Design the link between a ball nut and the carriage above it. Each robot has three, so 90 a year.

Datum: the screw's axis and the seating face of the nut's flange. The nut's body is 22 mm in diameter and reaches 24 mm past that face. Its flange takes two M3 screws, 16 mm to either side at axis height. The carriage's flat underside lies 23 mm above the axis, with two holes for M4 screws from above, 7.5 mm past the flange face and 9 mm to either side.

The whole runs in a channel 58 mm wide. From 13 mm above the axis up to the carriage, the carriage's guide blocks stand on both sides of your part, 43 mm apart, and travel with it. Inductive sensors with 2.5 mm rated range stand in its floor, their tops 14.6 mm below the axis. Your part has to trip them without touching.

Peak thrust along the screw is 560 N, either way.

Thrust acts 23 mm below the carriage, so the joint on top decides the size. I make the block 15 mm long, with the screws in its middle. They then resist 560 × 23 = 12,900 N mm on a 7.5 mm lever: 1,720 N, or 860 N for each M4, well within their preload.

It is milled from 6061-T6 bar, 42 mm wide, which leaves 8 mm to each channel wall. The guide blocks set that width: they are 0.5 mm away on each side, which is enough since they move along with it. The nut sits in a 22.05 mm bore with a small lead-in. The M3 threads run right through, with 3.5 mm of metal on both sides of each.

The foot ends 14 mm below the axis, 0.6 mm over the sensors. Aluminium cuts an inductive sensor's range to roughly 0.4 of its rating, here 1 mm, so that gap still trips it. The lower corners are rounded to 3 mm.

The part in CadQuery (millimetres):

```python
"""Nut bracket. The screw's axis runs along x at y = 0, z = 28; the nut's flange seats at x = -48, and its body reaches toward +x. The carriage is above, toward +z."""

import cadquery as cq

LEAD_IN = 0.3
PITCH = {3: 0.5, 4: 0.7}

CARRIAGE_X = 48
CARRIAGE_Z = (51, 63)
SCREW_Z = 28
NUT_D, NUT_BRACKET_X, NUT_BRACKET_FOOT = 22, (-CARRIAGE_X, -33), 14
WIDTH = 42
THICKNESS = NUT_BRACKET_X[1] - NUT_BRACKET_X[0]

# Cap screws M4x12, down from the carriage; grip: what they pass before the thread begins
NUT_BRACKET_SCREW_D, NUT_BRACKET_SCREW_LENGTH, NUT_BRACKET_SCREW_GRIP = 4, 12, 6
NUT_BRACKET_SCREWS = [(sum(NUT_BRACKET_X) / 2, y, CARRIAGE_Z[0]) for y in (-9, 9)]

# Cap screws M3x12, through the nut's flange
NUT_SCREW_D = 3
NUT_SCREWS = [(-16, 0), (16, 0)]


def threaded(d, depth):
    """Blind tapped hole, with the tap drill's overrun and point."""
    core, end = (d - PITCH[d]) / 2, depth + 2.5 * PITCH[d]
    return (
        cq.Workplane("XZ")
        .polyline([(0, 0), (d / 2, 0), (d / 2, -depth), (core, -depth), (core, -end), (0, -end - 0.6 * core)])
        .close()
        .revolve(360, (0, 0), (0, 1))
    )


bracket = (
    cq.Workplane("XY", origin=(NUT_BRACKET_X[0], 0, NUT_BRACKET_FOOT))
    .box(THICKNESS, WIDTH, CARRIAGE_Z[0] - NUT_BRACKET_FOOT, centered=(False, True, False))
    # A fitting bore with a lead-in
    .faces("<X")
    .workplane(origin=(NUT_BRACKET_X[0], 0, SCREW_Z))
    .hole(NUT_D + 0.05)
    .faces("<X")
    .edges("%CIRCLE")
    .chamfer(LEAD_IN)
    .edges("|X and <Z")
    .fillet(3)
    .faces("<X")
    .workplane(origin=(NUT_BRACKET_X[0], 0, SCREW_Z))
    .pushPoints(NUT_SCREWS)
    .hole(NUT_SCREW_D)
)

thread = threaded(
    NUT_BRACKET_SCREW_D,
    NUT_BRACKET_SCREW_LENGTH - NUT_BRACKET_SCREW_GRIP + 2 * PITCH[NUT_BRACKET_SCREW_D],
)
for point in NUT_BRACKET_SCREWS:
    bracket = bracket.cut(thread.translate(point))

result = bracket
```
